Heavy sheets are rolled onto a cutting machine over ball units at its front. Below them is the electrical cabinet, and this part is its top. Measure x from the machine's middle and y from its front face.

- Ball units: six at y = 95, 375 apart, and five at y = 295, 375 apart, both rows centred. Each has two M5 x 12 screws, 28 either side of its centre, which first pass 7 mm of flange and deck.
- Load: 600 kg on four balls, 1500 N each.
- Supports, all steel: the rear wall at y = 286 to 290, side walls at x = ±850 to ±854, and a front sheet whose inner face is at y = 17 and x = ±1113, with corners of R83 inside.
- The deck above ends at y = 349.
- No dust or swarf may fall into the cabinet.
- 200 a year.

The front row of balls decides the plate. A ball at y = 95 stands between supports 270 mm apart, and 1500 N there gives 83 N m. Spread over a strip of about 180 mm, that is 111 MPa in 5 mm steel, but over 300 MPa in 3 mm. The rear row stands almost over the wall and hardly bends it.

Five millimetres also suit the screws: after 7 mm of flange and deck, an M5 x 12 has 5 mm left, and the plate gives it just that. All 22 threads are cut in the plate itself, so there are no loose nuts over the electrics.

It is laser cut from S235 in one piece, 2226 x 332 mm, with front corners of R83 to fit inside the front sheet, and welded to the walls.

CAD program (build123d, mm):

```python
"""Cabinet roof."""

import math
from build123d import *

UP = (0, 0, 1)
REAR = (0, 1, 0)
RIGHT = (1, 0, 0)
SIDES = (-1, 1)
CUT = Mode.SUBTRACT


def row(count, pitch, middle=0):
    return [middle + (k - (count - 1) / 2) * pitch for k in range(count)]


PITCH = {3: 0.5, 4: 0.7, 5: 0.8, 6: 1, 8: 1.25, 10: 1.5, 20: 2.5}
WIDTH = 2260
HALF = WIDTH / 2
SKIN = 2
STOUT = 5
INSET = 15  # from the machine's front and side faces to the outside of the front sheet
CORNER_R = 100
FRONT_END = 349
BALL_PITCH = 375
BALL_HOLES = 56
BALLS = [(x, 95) for x in row(6, BALL_PITCH)] + [(x, 295) for x in row(5, BALL_PITCH)]
BALL_SCREWS = [(x + s * BALL_HOLES / 2, y) for x, y in BALLS for s in SIDES]


def outline(points):
    """A closed sketch through (u, v), rounded where a point has a third number."""
    with BuildSketch() as sketch:
        Polygon(*[p[:2] for p in points], align=None)
        for radius in sorted({p[2] for p in points if len(p) == 3}):
            spots = [p[:2] for p in points if p[2:] == (radius,)]
            fillet([v for v in sketch.vertices() if any(math.dist((v.X, v.Y), s) < 1e-4 for s in spots)], radius)
    return sketch.sketch


def pad(sketch, axis, start, end, mode=Mode.ADD):
    """Extrudes a sketch along an axis. It is drawn in the other two: (y, z), (x, z) or (x, y)."""
    plane, way = {"x": (Plane.YZ, RIGHT), "y": (Plane.XZ, REAR), "z": (Plane.XY, UP)}[axis]
    extrude(Pos(Vector(way) * min(start, end)) * (plane * sketch), amount=abs(end - start), dir=way, mode=mode)


def spots(way, level, points):
    """Places on the face at that level which looks toward way; the points give its other two coordinates."""
    k = [abs(c) for c in way].index(1)
    return [Plane((*p[:k], level, *p[k:]), x_dir=REAR if k == 0 else RIGHT, z_dir=way).location for p in points]


def holes(d, depth, places):
    with Locations(*places):
        Cylinder(d / 2, depth, align=(Align.CENTER, Align.CENTER, Align.MAX), mode=CUT)


def tapped(m, depth, places, blind=False):
    holes(m, depth, places)
    if blind:
        holes(round(m - PITCH[m], 1), depth + 3 * PITCH[m], places)


def nose(inset, radius, rear=FRONT_END):
    """The plan of the machine's front end, so far inside its front and side faces."""
    return [(inset - HALF, rear), (inset - HALF, inset, radius), (HALF - inset, inset, radius), (HALF - inset, rear)]


with BuildPart() as roof:
    pad(outline(nose(INSET + SKIN, CORNER_R - INSET - SKIN)), "z", 0, STOUT)
    tapped(5, STOUT, spots(UP, STOUT, BALL_SCREWS))

result = roof.part
```
